Datum: the lower pivot; x points outward from the gripper, y toward the fingertip.

- Job: connect a gripper's driven lever to its finger. Normally it stays fixed to the lever, so the pads close in parallel. When a part presses low on the finger, it folds outward and the finger wraps round.
- Lever, at (0, 0), and finger, at (6, 47.5): each 10 mm thick, 11 mm over the flanges of its bushes. Each turns on a 5 mm hardened pin that must sit fast in this part.
- Stops on the lever: a land at y = 8 from x = −14 to −9, and a corner at (9.5, 4.5) that must end the fold at 24°.
- Spring: 5 mm across, 23.5 mm free, standing on the lever at (6, 4.5). It should be 19 mm long in the normal position.
- Load: up to 780 N at the upper pivot.
- 8,000 a year.

Both neighbours are tongues, so the link is a fork at each end with a solid web between. The forks are 11.2 mm wide, which leaves 0.2 mm of end play over the bushes. Cheeks of 6.4 mm make the link 24 mm wide. A 780 N load then presses the pin's seats with 780 / (2 × 6.4 × 5) = 12 MPa.

The web's lower face, at y = 8, serves as both stops. Its inner end rests on the lever's land while the finger pinches; after 24° of folding, its outer part meets the lever's corner. No extra stop piece is needed.

A 5.5 mm pocket runs 15.5 mm up into the web. With the 3.5 mm gap below, the spring is 19 mm long and cannot buckle. It pushes outside the pivot and so turns the link onto its land.

The link is milled from 7075-T6 flat bar. The pin holes are reamed through both cheeks before the forks are cut, so they stay in line.

The part in CadQuery (millimetres):

```python
"""Outer link. Hinged on the driven lever, here called the knuckle. A spring holds it on its stop, so the pads close in parallel; a part that presses under them folds it out, and the finger wraps round.
The origin lies on the gripper's axis: the lower pivot, which is the brief's datum, is at (62, 64). x and y point as in the brief."""

import cadquery as cq

DOWEL_FIT = 0.02  # seats of m6 dowels are reamed this much under size
KNUCKLE_PIVOT = (30.5, 68)
LINK = (37.5, 43.5)  # from the knuckle's pivot on the gripper to this part's upper pivot, fingers open
WRAP_PIVOT = (62, 64)
OUTER_TIP = (KNUCKLE_PIVOT[0] + LINK[0], KNUCKLE_PIVOT[1] + LINK[1])
TONGUE = 10
OUTER_LINK_WIDTH = 24
PIN = 5 - DOWEL_FIT
PIVOT_FLANGE = 0.5
PIVOT_END_PLAY = 0.2
LINK_FORK = TONGUE + 2 * PIVOT_FLANGE + PIVOT_END_PLAY
OUTER_LINK, OUTER_LINK_WEB = [(48.5, 59.5, 5), (72, 57.5, 7), (74, 117.5, 5.5), (62, 117.5, 5.5), (60, 82, 10), (48.5, 76, 3)], (72, 101)
WRAP_SPRING_AT = (68, 68.5)
WRAP_SPRING = 19
WRAP_POCKET = 5.5

# The third number of each corner is its radius
link = (
    cq.Workplane("XY")
    .polyline([(u, v) for u, v, _ in OUTER_LINK])
    .close()
    .extrude(OUTER_LINK_WIDTH / 2, both=True)
)
for u, v, radius in OUTER_LINK:
    link = link.edges("|Z").edges(cq.selectors.NearestToPointSelector((u, v, 0))).fillet(radius)

# Forks below and above the web
forks = (
    cq.Workplane("XY")
    .pushPoints([(OUTER_TIP[0], OUTER_LINK_WEB[0] - 15), (OUTER_TIP[0], OUTER_LINK_WEB[1] + 15)])
    .rect(60, 30)
    .extrude(LINK_FORK / 2, both=True)
)
pivots = (
    cq.Workplane("XY")
    .pushPoints([WRAP_PIVOT, OUTER_TIP])
    .circle(PIN / 2)
    .extrude(OUTER_LINK_WIDTH, both=True)
)
# The spring's pocket runs up into the web
pocket = (
    cq.Workplane("XZ", origin=(*WRAP_SPRING_AT, 0))
    .circle(WRAP_POCKET / 2)
    .extrude(-WRAP_SPRING)
)

result = link.cut(forks).cut(pivots).cut(pocket)
```
